- Cushions the end of a drone's landing skid on soil, stubble and concrete.
- The skid is a straight 16 mm aluminium tube; the datum is its open end.
- A leg is welded on top, its near side 87 mm from that end.
- Hard landing on one side: 213 N on each foot.
- It must not work its way off or catch on stalks.
- Mud, water and diluted crop chemicals.
- 480 a year, pushed on from the tube's end.

A landing foot should spread the load and give a little, so I choose moulded foam. At 480 identical pieces a year, a simple two-part mould with a loose mandrel for the bore is enough.

The sleeve is 82 mm long, which leaves 5 mm to the leg for the weld bead. Under 213 N the tube presses on 16 x 82 mm of foam, about 0.16 MPa. The outside is 35 mm, so 9.5 mm of foam lies between tube and ground.

The bore is 16 mm, the tube's own size, and the sleeve is glued on so that it cannot creep off. Both ends are rounded 7 mm; that leaves only a narrow flat ring round the tube and no square edge for stubble to catch.

CAD program (CadQuery, mm):

```python
"""Foot sleeve."""

import cadquery as cq

LEG_D = 16
FOOT_D, FOOT_L, FOOT_EDGE = 35, 82, 7

# XZ faces -y, so the sleeve is extruded backwards to run along +y
result = (
    cq.Workplane("XZ")
    .circle(FOOT_D / 2)
    .extrude(-FOOT_L)
    .edges("<Y or >Y")
    .fillet(FOOT_EDGE)
    .cut(cq.Workplane("XZ").circle(LEG_D / 2).extrude(-FOOT_L))
)
```
